Air at up to 7 bar drives this piston 12.7 mm each way in a 19.05 mm bore, between end faces 24.4 mm apart that it must not touch. It carries two U-cups of 14.3 x 19.05 x 2.4 mm, one for each direction, and a split magnet ring of 14.3 x 18.4 x 2 mm for a position switch. A 4.76 mm rod with an M3 thread in its end is fixed to it by an M3 x 8 cap screw from the far side, and a 4.5 x 1 mm O-ring stops air leaking along the rod; 1,200 a year are needed.

The end faces leave 24.4 − 12.7 = 11.7 mm for the piston, so it is 11 mm long. Along that length come a 1 mm land, a 2.6 mm seal groove, a 2.2 mm magnet groove in the middle, a second seal groove and another 1 mm land, with 0.8 mm walls between the grooves. All three grooves have a 14.3 mm root.

It is turned from 6061-T6 bar. The outside, the grooves and the rod's socket are cut in one chucking, so the seals run true to the rod. At 18.8 mm across, the piston clears the bore by 0.125 mm all round.

The rod sits 4 mm deep in a 4.8 mm socket. A 6.3 mm groove in the socket squeezes the O-ring by 23%. The screw's head is sunk 3.3 mm into the far face, which leaves 3.7 mm of metal between head and rod, and 4.3 mm of screw in the rod.

The part in OpenSCAD (millimetres):

```openscad
// Piston. Origin: the middle of the face toward the rod.

$fn = 96;

LEAD_IN = 0.3;
BORE_D = 19.05;
CBORE_DEPTH = 3.3;
M3_CLEAR_D = 3.2;
M3_CBORE_D = 6;
PISTON_D = 18.8;
PISTON_L = 11;
PISTON_LAND = 1;
SOCKET_D = 4.8;
PISTON_SOCKET = 4;
SOCKET_GROOVE_D = 6.3;
SOCKET_GROOVE_AT = 1.3;
CUP_GROOVE_D = 14.3;
CUP_GROOVE_W = 2.6;
MAGNET_BORE = 14.3;
MAGNET_GROOVE_W = 2.2;
O_GROOVE_W = 1.4;
eps = 0.01;

// An outside groove round the Z axis.
module groove(root_d, start, width) {
    rotate_extrude()
        translate([root_d / 2, start])
            square([BORE_D, width]);
}

// A cylinder with both rims chamfered.
module chamfered_cylinder(r, h, c) {
    rotate_extrude()
        polygon([[0, 0], [r - c, 0], [r, c], [r, h - c], [r - c, h], [0, h]]);
}

module piston() {
    difference() {
        chamfered_cylinder(PISTON_D / 2, PISTON_L, LEAD_IN);

        for (start = [PISTON_LAND, PISTON_L - PISTON_LAND - CUP_GROOVE_W])
            groove(CUP_GROOVE_D, start, CUP_GROOVE_W);
        groove(MAGNET_BORE, (PISTON_L - MAGNET_GROOVE_W) / 2, MAGNET_GROOVE_W);

        // Screw hole and its counterbore
        translate([0, 0, -eps])
            cylinder(d = M3_CLEAR_D, h = PISTON_L + 2 * eps);
        translate([0, 0, PISTON_L - CBORE_DEPTH])
            cylinder(d = M3_CBORE_D, h = CBORE_DEPTH + eps);

        // Rod socket, its lead-in and its O-ring groove
        translate([0, 0, -eps]) {
            cylinder(d = SOCKET_D, h = PISTON_SOCKET + eps);
            cylinder(r1 = SOCKET_D / 2 + LEAD_IN + eps, r2 = SOCKET_D / 2, h = LEAD_IN + eps);
        }
        translate([0, 0, SOCKET_GROOVE_AT])
            cylinder(d = SOCKET_GROOVE_D, h = O_GROOVE_W);
    }
}

piston();
```
